A soldering stand needs a top surface for its base. It also gives loose screws and components a place to lie.

From the plate's centre, x forward, depths below its top face:
- It drops into a recess 94.9 x 62.9 mm, 1.52 mm deep, corners R2.4, and must finish flush.
- A post with a 7 mm shoulder stands on it at (−25, 0). The post's 5.15 mm foot goes through into a steel block below, and a nut clamps the three together. The post brings 0.25 N·m of bending.
- An 8 mm lamp foot at (−25.5, −15) and a 3.6 mm rod at (−41, 23.5) pass through freely.
- Two 2.9 mm countersunk screws, heads 5.5 mm, at (40, ±22.5).
- The support below has a 38 mm square opening centred at (17.3, 0). The next part under it is 4.7 mm down.
- A hot iron's tip may rest on the rear half.
- 100,000 a year.

A hot tip and a clamped post both rule out plastic here, so the plate is 1.52 mm DC01 steel, blanked and painted. The paint must be a heat-resistant silicone one, because a tip is at 300 to 400 °C and ordinary paint chars and smokes under it. At 94.4 x 62.4 mm it has 0.25 mm of play all round in its recess, and its thickness brings it flush.

The loose parts get a tray sunk into the front half: 33 mm square at the bottom, 1.8 mm deep, with 45° sides that a press can form without tearing and that let a fingertip slide a screw out. Its underside is 3.3 mm below the top face, which leaves 1.4 mm to the part beneath.

The post's hole is 5.4 mm, so the 7 mm shoulder bears on the steel round it. The lamp foot and the rod get 0.4 mm of play. The screw holes are 3.3 mm with 90° countersinks only 1.1 mm deep, which leaves a cylindrical edge below each head.

The model, in FreeCAD:

```python
"""Top plate. z is measured up from the bench, so the top face lies at z = 24; x and y start at the plate's centre."""

import FreeCAD as App
import Part
from FreeCAD import Vector

BASE_H = 23
SKIRT_Z = 1  # height of the base's lower edge above the bench
TOP_Z = SKIRT_Z + BASE_H
PLATE_L, PLATE_W, PLATE_R, PLATE_T = 94.4, 62.4, 2.2, 1.52
PLATE_Z = TOP_Z - PLATE_T
TRAY_X, TRAY_SIDE, TRAY_R, TRAY_DEEP = 17, 33, 3, 1.8
FRONT_SCREWS = [(40, -22.5), (40, 22.5)]
SINK_D, SINK_HOLE = 5.5, 3.3
POST_X = -25
POST_M = 5
NECK_AT, STEM_AT = (-25.5, -15), (-41, 23.5)
STEM_D = 3.6
NECK_FOOT_D = 8

PLATE_HOLES = [((POST_X, 0), POST_M + 0.4), (NECK_AT, NECK_FOOT_D + 0.4), (STEM_AT, STEM_D + 0.4)]

ORIGIN = Vector(0, 0, 0)
Z_AXIS = Vector(0, 0, 1)

plate = Part.makeBox(PLATE_L, PLATE_W, PLATE_T, Vector(-PLATE_L / 2, -PLATE_W / 2, PLATE_Z))
upright = [e for e in plate.Edges if e.BoundBox.ZLength > PLATE_T / 2]
plate = plate.makeFillet(PLATE_R, upright)

# the sunk tray: two crossed bars with 45 degree flanks, and a quarter cone in each corner
half = TRAY_SIDE / 2
corner = half - TRAY_R
profile = Part.makePolygon([
    Vector(-half, -corner, 0),
    Vector(half, -corner, 0),
    Vector(half + TRAY_DEEP, -corner, TRAY_DEEP),
    Vector(-half - TRAY_DEEP, -corner, TRAY_DEEP),
    Vector(-half, -corner, 0),
])
bar = Part.Face(profile).extrude(Vector(0, 2 * corner, 0))
cone = Part.makeCone(TRAY_R, TRAY_R + TRAY_DEEP, TRAY_DEEP, Vector(corner, corner, 0), Z_AXIS, 90)
cones = [cone.rotated(ORIGIN, Z_AXIS, angle) for angle in (0, 90, 180, 270)]
tray = bar.multiFuse([bar.rotated(ORIGIN, Z_AXIS, 90)] + cones).removeSplitter()
tray = tray.translated(Vector(TRAY_X, 0, TOP_Z - TRAY_DEEP))
plate = plate.fuse(tray.translated(Vector(0, 0, -PLATE_T))).cut(tray)

for (x, y), d in PLATE_HOLES:
    plate = plate.cut(Part.makeCylinder(d / 2, PLATE_T + 2, Vector(x, y, PLATE_Z - 1)))

for x, y in FRONT_SCREWS:
    plate = plate.cut(Part.makeCylinder(SINK_HOLE / 2, PLATE_T + 2, Vector(x, y, PLATE_Z - 1)))
    # a 90 degree countersink is as deep as its radius
    plate = plate.cut(Part.makeCone(0, SINK_D / 2, SINK_D / 2, Vector(x, y, TOP_Z - SINK_D / 2)))

result = plate.removeSplitter()
Part.show(result)
```
